This part joins the two legs of a standing robot and carries its upper body. Datum: robot's middle; x back, y right, in mm.
- Legs: each ends in a flat steel flange, 90 square, at x -18, y ±114, with four M8 threads on a 70 square. Cables rise through the middle of each.
- Body frame: four posts, 20 x 20, stand on top at x ±42, y ±58; each has an M5 thread in its end.
- A cover below is held by 3.5 tapping screws from above at x -38 and 30, y ±22.
- Load: under 30 kg from above, and 61 N m about the y axis when someone pushes the head.
- The posts must stand square to the legs' flanges.
- 20 a year, indoors, hidden by covers.

Legs and posts are both bolted to flat faces, so one flat plate does the job and keeps them square without welding. I cut it by laser from 8 mm 6061-T6 and drill the small holes.

The push matters most. Each side passes half of 61 N m between posts and flange as a twist: 3 x 30,500 / (90 x 8²) = 16 MPa. The weight bends it by 150 N x 56 mm = 8.4 N m, or about 9 MPa. Both are low, and the thickness keeps the tall body from swaying.

The plate is 318 mm long, out to the flanges' outer edges. Its ends are 90 deep, like the flanges, and the middle reaches back to x 55 to support the rear posts fully. Bolt holes are clearance holes, so the frame can be squared before tightening. Holes of 30 mm over the legs take bushed cables. A third 30 mm hole lies near the middle.

CAD program (build123d, mm):

```python
"""Pelvis plate."""

import math
from build123d import *

LEG_X, LEG_Y = -18, 114  # middle of each foot and leg column
PASS = 3.8
FLANGE = 90
PLATE_T = 8
FLANGE_BOLTS = 35
POST = 20
POSTS = (42, 58)
PELVIS_SCREWS = {-1: (-38, 22), 1: (30, 22)}
TRAY_X = POSTS[0] + POST / 2
CABLE_HOLE = 30
X, Y, Z = Vector(1, 0, 0), Vector(0, 1, 0), Vector(0, 0, 1)
CUT = Mode.SUBTRACT
BOTH = (-1, 1)
FAR = 400
CLEAR = {2.5: 2.9, 3: 3.4, 4: 4.5, 5: 5.5, 6: 6.6, 8: 9}


def aim(point, way, across=None):
    """The place whose z points along way."""
    return Plane(point, x_dir=across, z_dir=way).location


def four(a, b):
    return [(i * a, j * b) for i in BOTH for j in BOTH]


def at(axis, level, spots):
    """Points of a plane across an axis; spots are (y, z), (x, z) or (x, y)."""
    return [Vector(*{"x": (level, a, b), "y": (a, level, b), "z": (a, b, level)}[axis]) for a, b in spots]


def outline(*corners):
    """A face from its corners (a, b), or (a, b, radius) where one is rounded."""
    points, arcs = [Vector(*c[:2]) for c in corners], []
    for k, corner in enumerate(corners):
        p, r = points[k], corner[2] if len(corner) > 2 else 0
        u, v = (points[k - 1] - p).normalized(), (points[(k + 1) % len(points)] - p).normalized()
        half = math.radians(u.get_angle(v)) / 2
        arcs.append((p + u * r / math.tan(half), p + (u + v).normalized() * r * (1 / math.sin(half) - 1), p + v * r / math.tan(half)) if r else (p,))
    edges = []
    for arc, following in zip(arcs, arcs[1:] + arcs[:1]):
        edges += [Edge.make_three_point_arc(*arc)] if len(arc) > 1 else []
        edges += [Edge.make_line(arc[-1], following[0])] if (arc[-1] - following[0]).length > 1e-6 else []
    return Face(Wire(edges))


def slab(axis, start, end, *faces, mode=Mode.ADD):
    """Extrudes a sketch along an axis."""
    plane = {"x": Plane.YZ.offset(start), "y": Plane.XZ.offset(-start), "z": Plane.XY.offset(start)}[axis]
    with BuildSketch(plane) as sketch:
        add(faces)
    extrude(sketch.sketch, abs(end - start), dir={"x": X, "y": Y, "z": Z}[axis] * math.copysign(1, end - start), mode=mode)


def rods(d, points, way, length, mode=Mode.ADD):
    with Locations(*[aim(p, way) for p in points]):
        Cylinder(d / 2, length, align=(Align.CENTER, Align.CENTER, Align.MIN), mode=mode)


def holes(d, points, way, depth=FAR):
    rods(d, points, way, depth, CUT)


PELVIS_BOSSES = [(x, s * y) for x, y in PELVIS_SCREWS.values() for s in BOTH]

end, front, back, waist = LEG_Y + FLANGE / 2, LEG_X - FLANGE / 2, LEG_X + FLANGE / 2, POSTS[1] + 12
with BuildPart() as plate:
    slab("z", 0, PLATE_T, outline((front, -end, 10), (back, -end, 10), (back, -waist - 8, 5), (TRAY_X + 3, -waist, 8),
                                  (TRAY_X + 3, waist, 8), (back, waist + 8, 5), (back, end, 10), (front, end, 10)))
    holes(CLEAR[8], at("z", 0, [(LEG_X + a, s * LEG_Y + b) for s in BOTH for a, b in four(FLANGE_BOLTS, FLANGE_BOLTS)]), Z)
    holes(CABLE_HOLE, at("z", 0, [(LEG_X, s * LEG_Y) for s in BOTH] + [(-4, 0)]), Z)
    holes(CLEAR[5], at("z", 0, four(*POSTS)), Z)
    holes(PASS, at("z", 0, PELVIS_BOSSES), Z)

result = plate.part
```
